Please design the arm that carries one motor of a 5-inch quadcopter, front right and, turned half round, rear left. That makes 4,000 a year.

Take the inner fixing as origin, with x toward the motor axis at 83.4 mm. M3 screws hold the arm to a flat plate at x = 0 and 15.5. The inner one comes from below. A 25 mm post stands on the arm there and must end level with 30 mm posts standing on the plate.

The body's centre line is 14 mm inboard of the origin, measured at 146° from x; the opposite arm comes up to it. Head-on knocks arrive from 56°. Boards begin 7.7 mm away on the opposite side.

The motor has a 16 x 19 mm M3 mount, a 28 mm bell and a 7 mm shaft clip below. It lifts with 18 N; a hard landing gives 100 N upward and must leave no bend. Leads lie on top. Keep it light. Our shop cannot cut carbon or glass sheet.

The posts fix the thickness at 5 mm. The landing decides the material: 100 N x 67.9 mm on the section through the outer screw hole, 26 mm³, is 260 MPa. That rules out phenolic laminate and suits 7075-T6, which yields near 500.

The arm is drilled, pocketed and routed from plate with the grain along the shank, then anodised. A channel from below, 4 mm deep, lightens it and leaves the top flat for the leads. It widens from 3.8 to 6 mm, so the walls are thickest near the root. Metal stays solid at both screws and under the motor's screw heads.

The root turns inboard as a 5.4 mm bar, which gives it a longer foot on the plate, and stops 0.05 mm short of the centre line. A 7.2 x 3.1 mm slot lies between the fixings.

Three radial slots take the motor; a fourth would break through the edge. The forward lobe reaches about 4 mm past the bell to take head-on knocks.

The model, in CadQuery:

```python
"""Arm. Front right and rear left. Its root turns in and ends just short of its neighbour's."""

import math
import cadquery as cq

ARM_T = 5
POCKET_FLOOR, POCKET_R = 1, 1.6
M3_HOLE = 3.2
HOLE_LEAD = 0.3  # where a screw enters from below
MIDDLE_POST = (14, 27.7)
ARM_ANGLE = 34  # from the cross axis
MOTOR_REACH = 83.4  # gives the 223 mm diagonal
ARM_SCREW_REACH = 15.5
SHANK_ROOT_W, SHANK_NECK_W = 9.7, 8.8
BAR_W, BAR_END, BAR_R = 5.4, 9.2, 1.5  # the root runs across the body as a bar
HEEL_START, HEEL_DEPTH, HEEL_R = 12, 4.6, 2.5  # and swells round the post
ROOT_PLAY = 0.1  # between the ends of a left and a right root
TIE_SLOT_L, TIE_SLOT_W = 7.2, 3.1
MOTOR_HOLE_D = 7.5
MOTOR_PATTERN, MOTOR_SLOT_W = (16, 19), 3.1  # 16 x 19 motor mount, M3
MOTOR_SLOT_ANGLES = (45, -45, -135)
MOTOR_PAD = [  # from the motor's axis; the long lobe is the crash guard
    (-16, SHANK_NECK_W / 2, 0, -35), (8.7, 14.4, 2.5), (17.4, 10.4, 0.3, -14.5), (12.3, -7.4, 1),
    (8, -12, 1.5, -15.5), (-5.8, -12.9, 0.6, -27), (-25.5, -SHANK_NECK_W / 2),
]
CHANNEL_START, CHANNEL_FULL, CHANNEL_END = 22, 42, 78.3
CHANNEL_START_W, CHANNEL_W, CHANNEL_BLEND = 3.8, 6, 20  # its walls thicken toward the root, with the bending moment
CHANNEL = [
    (CHANNEL_START, CHANNEL_START_W / 2, POCKET_R), (CHANNEL_FULL, CHANNEL_W / 2, CHANNEL_BLEND), (69, CHANNEL_W / 2, CHANNEL_BLEND),
    (CHANNEL_END, 4.6, POCKET_R), (CHANNEL_END, -1, POCKET_R), (73, -6.3, POCKET_R),
    (62, -CHANNEL_W / 2, CHANNEL_BLEND), (CHANNEL_FULL, -CHANNEL_W / 2, CHANNEL_BLEND), (CHANNEL_START, -CHANNEL_START_W / 2, POCKET_R),
]
BAR_POCKET_REACH, BAR_POCKET_L, BAR_POCKET_W = 8.5, 8.6, 3.2  # its middle lies so far in from the post
MOTOR_POCKET = [(4.2, 0, POCKET_R), (9.6, 5.4, POCKET_R), (9.6, -5.4, POCKET_R)]  # from the motor's axis
MOTOR_POCKET_ANGLES = (0, -90)  # between the slots


def slanted(x, y, angle):
    """The place (x, y) turned about the origin."""
    c, s = math.cos(math.radians(angle)), math.sin(math.radians(angle))
    return x * c - y * s, x * s + y * c


def in_full(corners):
    return [(*corner, 0, 0)[:4] for corner in corners]


def outline(corners):
    """The sketch inside a list of corners."""
    corners = in_full(corners)
    path = cq.Workplane("XY").moveTo(*corners[0][:2])
    for (_, _, _, arc), following in zip(corners, corners[1:] + corners[:1]):
        if arc:
            path = path.radiusArc(following[:2], arc)
        else:
            path = path.lineTo(*following[:2])
    sketch = cq.Sketch().face(path.close().val())
    for x, y, radius, _ in corners:
        if radius:
            sketch = sketch.vertices(cq.selectors.NearestToPointSelector((x, y, 0))).fillet(radius).reset()
    return sketch


post_x = MIDDLE_POST[0]
sin, cos = math.sin(math.radians(ARM_ANGLE)), math.cos(math.radians(ARM_ANGLE))
heel_x = post_x + (SHANK_ROOT_W / 2 - HEEL_DEPTH * cos) / sin
crotch_x = post_x - (SHANK_ROOT_W / 2 - BAR_W / 2 * cos) / sin
root = [  # x from the frame's centre line, y from the post
    (heel_x, -HEEL_DEPTH, HEEL_R), (HEEL_START, -HEEL_DEPTH, HEEL_R), (BAR_END, -BAR_W / 2, BAR_R),
    (ROOT_PLAY / 2, -BAR_W / 2), (ROOT_PLAY / 2, BAR_W / 2), (crotch_x, BAR_W / 2, BAR_R),
]
corners = [(*slanted(x - post_x, y, -ARM_ANGLE), *rest) for x, y, *rest in root]
corners += [(MOTOR_REACH + x, *rest) for x, *rest in MOTOR_PAD]
near, far = (spacing / 2 for spacing in MOTOR_PATTERN)


def at_motor(angle):
    """The motor's axis, turned."""
    return cq.Location(cq.Vector(MOTOR_REACH, 0, 0), cq.Vector(0, 0, 1), angle)


arm = cq.Workplane("XY").placeSketch(outline(corners)).extrude(ARM_T)

tie_slot = (
    cq.Workplane("XY")
    .center(ARM_SCREW_REACH / 2, 0)
    .slot2D(TIE_SLOT_L, TIE_SLOT_W)
    .extrude(ARM_T)
)
motor_slots = (
    cq.Workplane("XY")
    .pushPoints([at_motor(a) * cq.Location(cq.Vector((near + far) / 2, 0, 0)) for a in MOTOR_SLOT_ANGLES])
    .slot2D(far - near + MOTOR_SLOT_W, MOTOR_SLOT_W)
    .extrude(ARM_T)
)
arm = arm.cut(tie_slot).cut(motor_slots)

# pockets in the underside
pocket_depth = ARM_T - POCKET_FLOOR
channel = cq.Workplane("XY").placeSketch(outline(CHANNEL)).extrude(pocket_depth)
bar_pocket = (
    cq.Workplane("XY")
    .center(*slanted(-BAR_POCKET_REACH, 0, -ARM_ANGLE))
    .slot2D(BAR_POCKET_L, BAR_POCKET_W, -ARM_ANGLE)
    .extrude(pocket_depth)
)
arm = arm.cut(channel).cut(bar_pocket)
for angle in MOTOR_POCKET_ANGLES:
    motor_pocket = cq.Workplane("XY").placeSketch(outline(MOTOR_POCKET).moved(at_motor(angle))).extrude(pocket_depth)
    arm = arm.cut(motor_pocket)

arm = (
    arm.faces(">Z").workplane(origin=(MOTOR_REACH, 0, 0)).hole(MOTOR_HOLE_D)
    .faces(">Z").workplane(origin=(ARM_SCREW_REACH, 0, 0)).hole(M3_HOLE)
    .faces("<Z").workplane(origin=(0, 0, 0)).cskHole(M3_HOLE, M3_HOLE + 2 * HOLE_LEAD, 90)
)

result = arm
```
